Forearm of a packaging robot, 1,000 a year. It carries three drives. Datum: elbow axis on the underside; x toward the tool, z up.

- Elbow gear below: 70 mm rim, face z = 2, sixteen M3 on 62 mm. Its motor flange, 86 mm across, enters from above: 54 mm spigot, face z = 12, four M4 on 78 mm.
- Tool gear at x = 300: 60 mm rim, face z = 2, sixteen M3 on 54 mm. Motor from above, 82 mm across: 44 mm spigot, face z = 12, four M4 on 73 mm.
- The seats of each motor and its gear share an axis within 0.02 mm.
- Lifting-screw housing at x = 222, entering from below: 60 mm square, 48 mm boss, face z = 61, four M4 on 70 mm.
- Stop block below: 8 mm dowel at x = 58, two M6 at x = 55, y = ±11.
- Cables enter from above between x = 75 and 170.
- Light covers screw to roof, floor and ends.
- Two M5 x 0.5 origin sensors stand in the floor, at x = -60.5, y = -34.9 and at x = 337.5, y = 0.
- M4 earth screw in the floor at x = 100, y = -27; one M4 hose clip on each flank and one below; two M8 lifting eyes in the roof at x = 57.5, y = ±34.
- Payload 10 kg, lift force 500 N, elbow torque 65 N m.
- Width up to 120 mm.

Three drives must drop into one stiff beam. A box profile in 6063-T6 gives the beam; milling opens it where motors and cables enter. The blank is 428 mm long, 108 wide and 68 high.

The 13 mm floor carries both gears and motors. Each gear seat is 2 mm deep below, and the matching motor pilot is bored through the same floor in one set-up, which keeps the axes within 0.02 mm. The gear screws sit in separate wells with 4.5 mm of metal under their heads, so the pilots stay whole.

Above the motors' seats, the 8 mm roof has hatches of 87 and 86 mm for the 86 mm flange and 82 mm motor. A 96 by 66 mm window admits the cables. The screw housing enters through a 79 by 64 mm floor window and hangs from a faced pad under the roof, located by a 48 mm bore. The sides are 7 mm at mid-height and 5.6 mm in the groove along each flank, and none of these openings cuts into them.

CAD program (build123d, mm):

```python
"""Outer link."""

import math
from collections import namedtuple
from build123d import *

def top(z):
    return Plane.XY.offset(z)


def under(z):
    return Plane((0, 0, z), x_dir=(1, 0, 0), z_dir=(0, 0, -1))


def front(x):
    return Plane((x, 0, 0), x_dir=(0, 1, 0), z_dir=(1, 0, 0))


def back(x):
    return Plane((x, 0, 0), x_dir=(0, -1, 0), z_dir=(-1, 0, 0))


def left(y):
    return Plane((0, y, 0), x_dir=(-1, 0, 0), z_dir=(0, 1, 0))


def right(y):
    return Plane((0, y, 0), x_dir=(1, 0, 0), z_dir=(0, -1, 0))


def polar(r, angle):
    return r * math.cos(math.radians(angle)), r * math.sin(math.radians(angle))


def bolt_circle(d, count, start=0):
    return [polar(d / 2, start + 360 * k / count) for k in range(count)]


def corners(x, y, centre=0):
    return [(centre + x, y), (centre - x, y), (centre - x, -y), (centre + x, -y)]


Holes = namedtuple("Holes", "face points d depth kind fine", defaults=["plain", 0])
Link = namedtuple("Link", "width height rear nose floor roof side crown screw_y")
Gear = namedtuple("Gear", "ratio spline_d ring_d length ring_z wave_d wave_h spline_pcd ring_pcd screw bore spline_seal ring_seal")
Window = namedtuple("Window", "x length width r")
CENTRE = [(0, 0)]
PITCH = {3: 0.5, 4: 0.7, 5: 0.8, 6: 1, 7: 1, 8: 1.25, 10: 1.5, 12: 1, 15: 1, 17: 1, 32: 1.5}  # fine threads from M12 up
CLEAR = {3: 3.4, 4: 4.5, 5: 5.5, 6: 6.6, 8: 9, 10: 11, 12: 13.5, 32: 32.4}
RUN_OUT = 3  # pitches that a blind hole is drilled past its thread
LEAD_IN = 0.5  # chamfer on seats and spigots
SEAL_LEAD = 30  # degrees of a lead-in that an O-ring passes
DOWEL_D = 8
OUTER_REACH = 300
SCREW_OFFSET = 78  # ball screw behind the tool shaft
SCREW_X = OUTER_REACH - SCREW_OFFSET
ELBOW_GEAR = Gear(50, 70, 90, 29, 9.5, 49, 10, 62, 84, 3, 54, 55, 76)
ROLL_GEAR = Gear(30, 60, 80, 26.5, 7.5, 41, 9, 54, 74, 3, 44, 46, 66)
SPLINE_SCREWS = 16
GEAR_SEAT = 2
SERVO_BOLTS = bolt_circle(70, 4, 45)


def spline_bolts(gear):
    return bolt_circle(gear.spline_pcd, SPLINE_SCREWS, 180 / SPLINE_SCREWS)


STOP_W = 50
STOP_PITCH = 22
STOP_SCREW_X = -3
SHOULDER_BUFFER_H = 8
ELBOW_BUFFER_H = 4
SLEEVE_D = 20
ELBOW_STOP_R = 58
SHOULDER_STOP_Y, ELBOW_STOP_Y = ((STOP_W + SLEEVE_D) / 2 + h for h in (SHOULDER_BUFFER_H, ELBOW_BUFFER_H))
ELBOW_SLEEVE_R = math.hypot(ELBOW_STOP_R, ELBOW_STOP_Y)
STOP_HEADS = Holes(under(0), [(STOP_SCREW_X, -STOP_PITCH / 2), (STOP_SCREW_X, STOP_PITCH / 2)], 11, 6)
SENSOR_D = 5
SENSOR_PITCH = 0.5


def sensor_hole(face, point, wall):
    return Holes(face, [point], SENSOR_D, wall, "tapped", SENSOR_PITCH)


FLANGE_T = 8
ELBOW_FLANGE_BOLTS = Holes(under(0), corners(*polar(39, 65)), CLEAR[4], FLANGE_T)
OUTER = Link(width=108, height=68, rear=-76, nose=OUTER_REACH + 52, floor=13, roof=8, side=7, crown=200, screw_y=44.5)
LINK_BULGE, LINK_R, LINK_GUSSET = 3, 5, 6
GROOVE_Z, GROOVE_W, GROOVE_DEPTH = 20, 1.6, 0.8
CAP_SCREW_Z = 6.5


def cap_points(link):
    return [(s * link.screw_y, z) for s in (-1, 1) for z in (CAP_SCREW_Z, link.height - CAP_SCREW_Z)]


def cap_bolts(link):
    return [Holes(face, cap_points(link), 3, 7, "blind") for face in (front(link.nose), back(link.rear))]


def stop_holes(link, radius):
    """For the screws and the dowel of a stop block."""
    return Holes(under(0), [(radius + x, y) for x, y in STOP_HEADS.points], 6, link.floor, "tapped"), Holes(under(0), [(radius, 0)], DOWEL_D, link.floor, "reamed")


OUTER_BLOCK_HOLES = stop_holes(OUTER, ELBOW_STOP_R)
OUTER_EYES = Holes(top(OUTER.height), [(57.5, 34), (57.5, -34)], 8, OUTER.roof, "tapped")
OUTER_WEB, ELBOW_HATCH_D, ROLL_HATCH_D = 4.5, 87, 86
MOTOR_SEAT_Z = OUTER.floor - 1  # faced under each hatch, square to the gear's seat
OUTER_GEARS = [(0, ELBOW_GEAR, ELBOW_HATCH_D), (OUTER_REACH, ROLL_GEAR, ROLL_HATCH_D)]
OUTER_GEAR_BOLTS = [Holes(under(GEAR_SEAT), [(at + x, y) for x, y in spline_bolts(gear)], CLEAR[3], OUTER_WEB) for at, gear, _ in OUTER_GEARS]
OUTER_GEAR_WELLS = Holes(top(MOTOR_SEAT_Z), [point for holes in OUTER_GEAR_BOLTS for point in holes.points], 6, MOTOR_SEAT_Z - GEAR_SEAT - OUTER_WEB)
OUTER_FLANGE_BOLTS = Holes(under(0), ELBOW_FLANGE_BOLTS.points, 4, OUTER.floor, "tapped")
HARNESS_WINDOW, LIFT_WINDOW, LIFT_PAD = Window(122, 96, 66, 8.5), Window(SCREW_X - 8, 79, 64, 8.5), Window(SCREW_X, 62, 62, 8.5)
LIFT_PAD_Z = OUTER.height - OUTER.roof + 1
OUTER_LIFT_BOLTS = Holes(top(OUTER.height), [(SCREW_X + x, y) for x, y in SERVO_BOLTS], CLEAR[4], OUTER.height - LIFT_PAD_Z)
OUTER_EARTH = Holes(under(0), [(100, 27)], 4, OUTER.floor, "tapped")  # its seat is masked
ELBOW_SENSOR = sensor_hole(under(0), polar(ELBOW_SLEEVE_R, 150), OUTER.floor)
ROLL_SENSOR = sensor_hole(under(0), (OUTER_REACH + ROLL_GEAR.ring_pcd / 2 + 0.5, 0), OUTER.floor)
CLIP_XS = (-10, 135, 255)
OUTER_CLIP_BOLTS = [Holes(left(OUTER.width / 2), [(-CLIP_XS[0], OUTER.height / 2)], 4, OUTER.side, "tapped"), Holes(under(0), [(CLIP_XS[1], 0)], 4, 7, "blind"),
                    Holes(right(-OUTER.width / 2), [(CLIP_XS[2], OUTER.height / 2)], 4, OUTER.side, "tapped")]
PLATE = Window(123, 110, 88, 4)
PLATE_BOLTS = Holes(top(OUTER.height), corners(49, 38, PLATE.x), 4, OUTER.roof, "tapped")
ELBOW_CAP_BOLTS = Holes(top(OUTER.height), corners(38, 38), 4, OUTER.roof, "tapped")
RAIL_W = 12
RAIL_X = -71
RAIL_Y = 36.8
RAIL_BOLTS = Holes(top(RAIL_W), [(-10, 0), (10, 0)], CLEAR[4], RAIL_W)
OUTER_RAIL_BOLTS = Holes(top(OUTER.height), corners(RAIL_BOLTS.points[1][0], RAIL_Y, OUTER_REACH + RAIL_X), 4, OUTER.roof, "tapped")
CUP_TRAY = Window(-13, 96, 88, 4)
CUP_POINTS = corners(42, 38, CUP_TRAY.x)
OUTER_CUP_BOLTS = Holes(under(0), [(SCREW_X + x, y) for x, y in CUP_POINTS], 3, 7, "blind")
HOUSING_BOSS_D = 48
ROLL_TIE_POINTS = corners(*polar(36.5, 52))
OUTER_TIE_BOLTS = Holes(under(0), [(OUTER_REACH + x, y) for x, y in ROLL_TIE_POINTS], 4, OUTER.floor, "tapped")


def rod(d, z0, z1, at=CENTRE, face=Plane.XY, mode=Mode.ADD):
    """Cylinders from z0 to z1 on a face of the part that is being built."""
    with Locations([face.location * Pos(x, y, (z0 + z1) / 2) for x, y in at]):
        Cylinder(d / 2, abs(z1 - z0), mode=mode)


def bore(d, z0, z1, at=CENTRE, face=Plane.XY):
    rod(d, z0, z1, at, face, Mode.SUBTRACT)


def drill(*patterns):
    for holes in patterns:
        bore(holes.d, 0, -holes.depth, holes.points, holes.face)
        if holes.kind == "blind":
            bore(holes.d - PITCH[holes.d], 0, -holes.depth - RUN_OUT * PITCH[holes.d], holes.points, holes.face)


def lead_length(angle):
    return LEAD_IN / math.tan(math.radians(angle))


def seat(face, x, d, depth, lead=45):
    """A round seat with its lead-in."""
    bore(d, 0, -depth, [(x, 0)], face)
    with Locations(face.location * Pos(x, 0, -lead_length(lead) / 2)):
        Cone(d / 2, d / 2 + LEAD_IN, lead_length(lead), mode=Mode.SUBTRACT)


def rounded(window, face=Plane.XY, inset=0):
    with BuildSketch(face) as sketch:
        with Locations((window.x, 0)):
            RectangleRounded(window.length - 2 * inset, window.width - 2 * inset, window.r - inset)
    return sketch.sketch


def link_outline(link, inset=0, taper=0):
    """A link seen from its end: flat top and underside, bowed flanks."""
    half, z0, z1 = link.width / 2 - inset - taper, inset + taper, link.height - inset - taper
    edge = half - LINK_BULGE
    with BuildSketch() as sketch:
        with BuildLine():
            Line((-edge, z0), (edge, z0))
            ThreePointArc((edge, z0), (half, link.height / 2), (edge, z1))
            Line((edge, z1), (-edge, z1))
            ThreePointArc((-edge, z1), (-half, link.height / 2), (-edge, z0))
        make_face()
        fillet(sketch.vertices(), LINK_R - inset)
    return sketch.sketch


def link_section(link):
    with BuildSketch() as grooves:
        with Locations((0, GROOVE_Z)):
            Rectangle(link.width, GROOVE_W)
        add(link_outline(link, GROOVE_DEPTH), mode=Mode.SUBTRACT)
    with BuildSketch() as room:
        with Locations((0, link.floor)):
            Rectangle(link.width - 2 * link.side, link.height - link.floor - link.roof, align=(Align.CENTER, Align.MIN))
        chamfer(room.vertices().group_by(Axis.Y)[-1], LINK_GUSSET)
        fillet(room.vertices().group_by(Axis.Y)[0], LINK_GUSSET / 2)
    with BuildSketch() as sketch:
        add(link_outline(link))
        add([grooves.sketch, room.sketch], mode=Mode.SUBTRACT)
    return sketch.sketch


with BuildPart() as part:
    extrude(front(OUTER.rear) * link_section(OUTER), OUTER.nose - OUTER.rear, dir=(1, 0, 0))
    for x, gear, hatch_d in OUTER_GEARS:
        seat(under(0), x, gear.spline_d, GEAR_SEAT)
        seat(top(MOTOR_SEAT_Z), x, gear.bore, MOTOR_SEAT_Z, SEAL_LEAD)
        bore(hatch_d, MOTOR_SEAT_Z, OUTER.height, [(x, 0)])
    extrude(rounded(HARNESS_WINDOW, top(OUTER.height)), -OUTER.roof, mode=Mode.SUBTRACT)
    extrude(rounded(LIFT_WINDOW), OUTER.floor, mode=Mode.SUBTRACT)
    extrude(rounded(LIFT_PAD, top(LIFT_PAD_Z)), -OUTER.roof, mode=Mode.SUBTRACT)
    bore(HOUSING_BOSS_D, LIFT_PAD_Z, OUTER.height, [(SCREW_X, 0)])
    drill(*OUTER_GEAR_BOLTS, OUTER_GEAR_WELLS, OUTER_FLANGE_BOLTS, OUTER_TIE_BOLTS, *OUTER_BLOCK_HOLES, OUTER_CUP_BOLTS, OUTER_EARTH, ELBOW_SENSOR, ROLL_SENSOR)
    drill(OUTER_LIFT_BOLTS, PLATE_BOLTS, ELBOW_CAP_BOLTS, OUTER_RAIL_BOLTS, OUTER_EYES, *OUTER_CLIP_BOLTS, *cap_bolts(OUTER))

result = part.part
```
